A plate for the driver's right hand on a ride-on floor scrubber. It closes an opening in a plastic console and carries the controls.
- Datum: the machine's centre line and the console's front edge; sizes are given outboard, then toward the driver.
- Opening: 149 to 277 outboard, 47 to 240 back, its front edge slanting to 69 at the outer end.
- M4 threads at (138, 37), (290, 69), (289, 234) and (138, 250). A foam gasket lies underneath.
- To fit: an emergency stop and a key switch for 22 mm holes; a snap-in rocker, 21 × 36.8 mm; a membrane keypad, 100 × 122 mm, with a film tail 20 mm wide.
- Below the keypad: a circuit board on four stand-offs, 78 × 98 mm apart, with twelve lamps in three rows of four, 9 mm apart in a row, rows 18 mm apart. They are centred across the board, and the row nearest the driver is 4 mm ahead of its middle.
- The stop must not turn, and is hit with up to 150 N.
- Splashes. 400 a year.

Every feature is a hole in a flat plate, so it is laser-cut and powder-coated, with no bend. Mild steel 1.9 mm thick bears the blow on the stop: over the 128 mm opening, 150 × 128 / 4 = 4.8 N m. On a strip 100 mm wide, less the 22 mm hole, that is about 100 MPa against 235.

The plate is 169 × 234 mm and overlaps the opening all round, to press on the gasket.

- The stop sits near the front outer corner, 84 mm from the key switch. A notch in its 22.3 mm hole keeps it from turning.
- The key switch is beside it, further in, and the rocker is at the inner edge.
- The keypad fills the rest. Its film covers the twelve 3.2 mm lamp holes, the four 4.2 mm stand-off holes and the slot for its tail, so none of them needs a seal of its own.
- The slot is 24 mm wide, which leaves the tail 2 mm on each side, less the powder coat. A slot of 20 mm is no wider than the tail, and the coat narrows it further, so the tail does not pass flat.

The stand-off holes are drilled after coating, since those are pressed in and the coat would narrow their holes.

The part in CadQuery (millimetres):

```python
"""Control panel. Outboard is -X, toward the driver is +Y, and its underside is at z = 0. The screws at +X belong to the console's other side, and miss this plate."""

import cadquery as cq

PANEL = 1.9
CLEARANCE = 4.5  # M4
SIDES = (1, -1)

WING_PLATE = [(130, 26, 8), (299, 60, 12), (299, 240, 22), (270, 260, 20), (130, 260, 8)]
WING_SCREWS = [(side * u, v) for side in SIDES for u, v in ((138, 37), (290, 69), (289, 234), (138, 250))] + [(138, 170)]
KEY_AT, STOP_AT, ROCKER_AT, PANEL_HOLE = (-170, 76), (-252, 94), (-164, 206), 22.3  # IEC 60947-5-1 holes
KEYPAD_AT = (-230, 178)
LEVEL_LAMPS, LAMP_WINDOW = [(u, v) for v in (-40, -22, -4) for u in (-13.5, -4.5, 4.5, 13.5)], 3.2
BOARD_HOLES = [(u * 39, v * 49) for u in SIDES for v in SIDES]


def stop_key(play=0):
    """The lug that keeps a stop switch from turning in its plate, or the notch for it, as IEC 60947-5-1."""
    return cq.Workplane("XY").box(3 + 2 * play, 2.8 + play, PANEL, centered=(True, False, False)).translate((0, 10, 0))


panel = cq.Workplane("XY").polyline([(-u, v) for u, v, r in WING_PLATE]).close().extrude(PANEL)
for u, v, r in WING_PLATE:
    panel = panel.edges(cq.selectors.NearestToPointSelector((-u, v, PANEL / 2))).fillet(r)

rocker = cq.Workplane("XY").center(*ROCKER_AT).rect(21.4, 37.2).extrude(PANEL).edges("|Z").fillet(0.3)
# for the keypad's tail, 20 wide, with room for the coat
tail = cq.Workplane("XY").center(*KEYPAD_AT).center(0, 55.5).rect(24, 3).extrude(PANEL).edges("|Z").fillet(1.4)
panel = panel.cut(rocker).cut(tail)

panel = (
    panel.faces(">Z").workplane(origin=(0, 0, PANEL))
    .pushPoints([KEY_AT, STOP_AT]).hole(PANEL_HOLE)
    .pushPoints(WING_SCREWS).hole(CLEARANCE)
    .center(*KEYPAD_AT)
    .pushPoints(LEVEL_LAMPS).hole(LAMP_WINDOW)
    .pushPoints(BOARD_HOLES).hole(4.2)
)
panel = panel.cut(stop_key(0.15).translate((*STOP_AT, 0)))

result = panel
```
